A plate is needed to hold the front end of a pivot pin in a robot's welded steel chassis. The pin carries a rocking beam with the two front casters.

- Pin: 25 mm, running fore and aft, its axis 32 mm above the base plate. Its rear end sits in a wall whose front face is 106 mm behind this plate.
- Load: 9 kN upward from the pin at worst.
- Side ribs: one on each side, 90 mm apart inside, on the same base plate.
- Beam: its front edge passes 1 mm behind the plate.
- Keeper: a 5 mm steel plate, 46 mm wide, lies on the front face and locks the pin. It has two M5 screws, 28 mm apart and 20 mm above the axis.
- Number: 500 a year.

This is a flat plate with one good hole, so I laser-cut it from 10 mm S355. It is 90 mm wide and fills the space between the ribs, which lets it be welded along both sides and the foot.

At 9 kN the pin bears on 25 × 10 mm with 36 MPa. Beside the hole 65 mm of width remains, pulled at 14 MPa. Thinner plate would carry that too, but 10 mm also takes the keeper's M5 screws, which reach 7 mm into it.

The top is 62 mm above the base plate. That leaves 17.5 mm of steel over the hole and 7.5 mm over the screw holes.

Welding would pull a finished hole out of line with the one in the wall. The pivot is therefore bored and reamed through both plates together after welding. The model shows the finished 25 mm hole; the laser cuts it to 23 mm, which leaves 1 mm a side to bring the two holes in line.

The model, in FreeCAD:

```python
"""Pivot lug.

x runs across and y up from the ground under the robot; the base plate's top is at y = 30.
z runs forward from the plate's rear face.
"""

import FreeCAD as App
import Part
from FreeCAD import Vector

BASE_Z, BASE_T = 25, 5
FLOOR = BASE_Z + BASE_T
WALL_T = 10
RIB_X = 45
PIVOT_Z = 62
PIVOT_D = 25
KEEPER_BOLTS = [(-14, -20), (14, -20)]
CASTER_H = 90


def circles(shape, points, d):
    """Cuts round holes through the plate."""
    return shape.cut([Part.makeCylinder(d / 2, WALL_T + 2, Vector(x, y, -1)) for x, y in points])


p = Part.makeBox(2 * RIB_X, CASTER_H + 2 - FLOOR, WALL_T, Vector(-RIB_X, FLOOR, 0))
p = circles(p, [(0, PIVOT_Z)], PIVOT_D)
p = circles(p, [(a, PIVOT_Z - b) for a, b in KEEPER_BOLTS], 5)

result = p
Part.show(result)
```
